This piston drives the jaws of a miniature gripper, 500 a year, in a greased, hard anodised 12 mm bore at up to 7 bar, pushing with 79 N up and 70 N down over a 2.82 mm stroke. Measured down from the cylinder roof, a fixed bush 7.3 mm across hangs to 3.1 mm and is the upper stop; the end plug's face lies at 7.12 mm, with a 45° dish whose 6.8 mm wide floor, at 8.62 mm, is the lower stop. It carries a 9 × 1.5 O-ring and a 3.97 mm rod, whose end stands 1.1 mm beyond the bush at the upper stop and takes an M2 × 5 countersunk screw from below; air must still reach both faces at the stops.

There are 5.5 mm between the two stops and 2.82 mm of that is stroke, so the piston has to wrap round its neighbours. A cup 7.6 mm wide and 2.9 mm deep takes in the bush, and its floor lands on the bush end with 0.2 mm left under the roof for air. Below, a 45° nose 1.9 mm high enters the 1.5 mm dish and keeps the flange 0.4 mm off the plug.

It is turned from C360 brass, which cuts cleanly and runs greased on the anodised bore. Land, seal groove and rod socket are cut in one chucking, so they share an axis. The land is 11.9 mm across and 1.2 mm long after its edge break. The 9.35 mm groove leaves 1.325 mm for the 1.5 mm cord, a squeeze of about 12 %, to keep drag low.

The screw head is sunk 0.1 mm into the nose, so it never takes the blow.

The part in CadQuery (millimetres):

```python
"""Piston. z = 0 is the end of its nose."""

import cadquery as cq

EDGE = 0.2  # edge break
BORE_D, ROD_D = 12, 4
PISTON_GROOVE_D = 9.35
PISTON_GROOVE_W = 1.8
NOSE_D, NOSE_H = 6, 1.9  # 45 degree cone round the screw's head
FLANGE_D, FLANGE_T = 11.8, 0.5  # clear of the bore
LAND_T, PISTON_PLAY = 1.4, 0.1  # the body's hard anodising takes 0.025 of the play
CUP_D, CUP_DEPTH = 7.6, 2.9  # room for the rod bush, whose end stops the opening stroke
SOCKET_DEPTH = 1.1  # centres the rod
PISTON_SEAL_H = NOSE_H + FLANGE_T + PISTON_GROOVE_W / 2
PISTON_H = NOSE_H + FLANGE_T + PISTON_GROOVE_W + LAND_T
SCREW_HEAD_D = 4.48
SCREW_HOLE, SCREW_SUNK = 2.4, 0.1
SCREW_SINK = SCREW_HEAD_D + 2 * SCREW_SUNK

land_r = (BORE_D - PISTON_PLAY) / 2

piston = (
    cq.Workplane("XZ")
    .polyline(
        [
            (0, 0),
            (NOSE_D / 2, 0),
            (NOSE_D / 2 + NOSE_H, NOSE_H),
            (FLANGE_D / 2 - EDGE, NOSE_H),
            (FLANGE_D / 2, NOSE_H + EDGE),
            # Seal groove
            (FLANGE_D / 2, PISTON_SEAL_H - PISTON_GROOVE_W / 2),
            (PISTON_GROOVE_D / 2, PISTON_SEAL_H - PISTON_GROOVE_W / 2),
            (PISTON_GROOVE_D / 2, PISTON_SEAL_H + PISTON_GROOVE_W / 2),
            (land_r, PISTON_SEAL_H + PISTON_GROOVE_W / 2),
            (land_r, PISTON_H - EDGE),
            (land_r - EDGE, PISTON_H),
            (0, PISTON_H),
        ]
    )
    .close()
    .revolve(360, (0, 0), (0, 1))
)

# Cup and the rod's socket
piston = (
    piston.faces(">Z")
    .workplane(origin=(0, 0, 0))
    .cskHole(CUP_D, CUP_D + 2 * EDGE, 90, CUP_DEPTH)
)
piston = (
    piston.faces(">Z")
    .workplane(offset=-CUP_DEPTH, origin=(0, 0, 0))
    .cskHole(ROD_D, ROD_D + 2 * EDGE, 90, SOCKET_DEPTH)
)

# Hole for the screw
piston = (
    piston.faces("<Z")
    .workplane(origin=(0, 0, 0))
    .cskHole(SCREW_HOLE, SCREW_SINK, 90)
)

result = piston
```
